Inside a rack instrument, an enclosed power supply has its own fan, which must draw room air from a grille in the front panel and not warm air from within the case. Provide the duct between them. Datum: centre of the grille on the panel's inner face, seen from the front.

- Grille: upright slots covering 82.6 mm across and 26 mm high.
- The supply's flat front face lies 7.3 mm behind the panel. It extends 65.5 mm left, 54.5 mm right, 25.3 mm down and 24.7 mm up. Its 38 mm fan opening is centred on the grille within 0.3 mm.
- A shelf lies 25.3 mm below the datum, and a switch bracket begins 55.5 mm to the right.
- The panel is pushed on straight from the front and comes off for service; the duct should come and go with it.
- Room air reaches 35 °C. The supply gives off about 44 W.
- 2,000 instruments a year, one duct each.

The gap is only 7.3 mm and the panel closes it by moving straight in, so a compressible frame is all the duct needed. It is closed-cell foam, cut on a steel-rule die. Adhesive on one face keeps it on the panel when that comes off.

Free thickness is 10 mm. The supply's face squeezes it by 2.7 mm, about a quarter, which keeps it pressed on all round.

The opening is 88 x 29 mm. It clears the slots by 2.7 mm at the ends and 1.5 mm above and below, so no slot is covered. The walls are 10 mm wide, more than their squeezed height, and so they compress instead of folding into the airway.

This gives an outline of 108 x 49 mm with 3 mm corners. It stays within the supply's face and clear of the shelf and the switch bracket. Above and below, the walls overlap the 38 mm fan opening by up to 5 mm, which costs some airflow.

CAD program (build123d, mm):

```python
"""Supply collar."""

from build123d import *

COLLAR = (88, 29)
COLLAR_T = 10
CUT = Mode.SUBTRACT


def lifted(places, z):
    return [place * Pos(0, 0, z) for place in places]


def pad(size, z0, z1, at=(Pos(),), r=0, grow=0, taper=0, mode=Mode.ADD):
    """A rectangle with corners of radius r, extruded from z0 to z1."""
    with BuildSketch(*lifted(at, z0)) as sketch:
        w, h = size[0] + grow, size[1] + grow
        RectangleRounded(w, h, r) if r else Rectangle(w, h)
    extrude(sketch.sketch, z1 - z0, taper=taper, mode=mode)


with BuildPart() as collar:
    pad(COLLAR, 0, COLLAR_T, r=3, grow=2 * COLLAR_T)
    pad(COLLAR, 0, COLLAR_T, r=1, mode=CUT)

result = collar.part
```
